The mower's cutting deck is raised by a linear actuator lying above the floor. Two of these parts, one on each side of the actuator's base eye, hold its pin.

Measured from the pin's axis:
- Floor's top face: 66.3 mm below. The floor is a 3 mm steel plate.
- Pin: Ø10; the eye between the two parts is 19.6 mm wide.
- The actuator's gearbox starts 28 mm behind the pin and reaches 26 mm below its axis.
- The actuator pulls on a lever whose shaft lies 286 mm behind and 84 mm below the pin. The lever turns in the middle plane, 8 mm thick, through a slot in the floor.
- Pull: 3,000 N peak along the actuator, shared by the pair.

The thin floor between pin and shaft must not buckle or flex. Volume: 600 a year.

The pull itself is easy to hold; the floor is the weak member. Lug and floor rib are therefore one flat piece of 5 mm S235, laser-cut and welded along its foot.

The upright part carries a 10.2 mm hole. At 32 mm below the pin it is 41 mm long, so 1,500 N gives 1,500 × 32 / (5 × 41² / 6) = 34 MPa. Behind that the top edge drops to 32 mm below the axis, which clears the gearbox by 6 mm.

From there the piece runs on as a rib, tapering from 34 to 10 mm high. It ends 306 mm behind the pin, 20 mm past the lever's shaft, and so stiffens the whole stretch of floor between the two forces. Set 20 mm apart, the pair takes the eye with 0.4 mm to spare and straddles the 8 mm lever. Being flat, the same piece serves both sides.

CAD program (CadQuery, mm):

```python
"""Actuator lug. Drawn in y and z about the pin; its tail is a rib on the floor, back to the lift lever's slot."""

from math import cos, radians
import cadquery as cq

PLATE = 3
HEAVY = 5
FLOOR_Z = 368
UNDER_Z = FLOOR_Z - PLATE
RAIL_H = 30
RAIL_Z = UNDER_Z - RAIL_H / 2
ROCK_Y = (-735, -439)
LEVER_L = 90
LEVER_ANGLE = 20.5
LIFT_BASE_Y = -725
LEVER_Z = RAIL_Z + LEVER_L * cos(radians(LEVER_ANGLE))


foot, tail = FLOOR_Z - LEVER_Z, ROCK_Y[1] + 20 - LIFT_BASE_Y
lug = (
    cq.Workplane("YZ")
    .polyline([(-14, foot), (tail, foot), (tail, foot + 10), (27, foot + 34), (13, 13), (-13, 13)])
    .close()
    .moveTo(0, 0)
    .circle(10.2 / 2)
    .extrude(HEAVY)
    .edges("|X")
    .edges(">Z")
    .fillet(10)
    .edges(cq.selectors.NearestToPointSelector((HEAVY / 2, 27, foot + 34)))
    .fillet(5)
)

result = lug
```
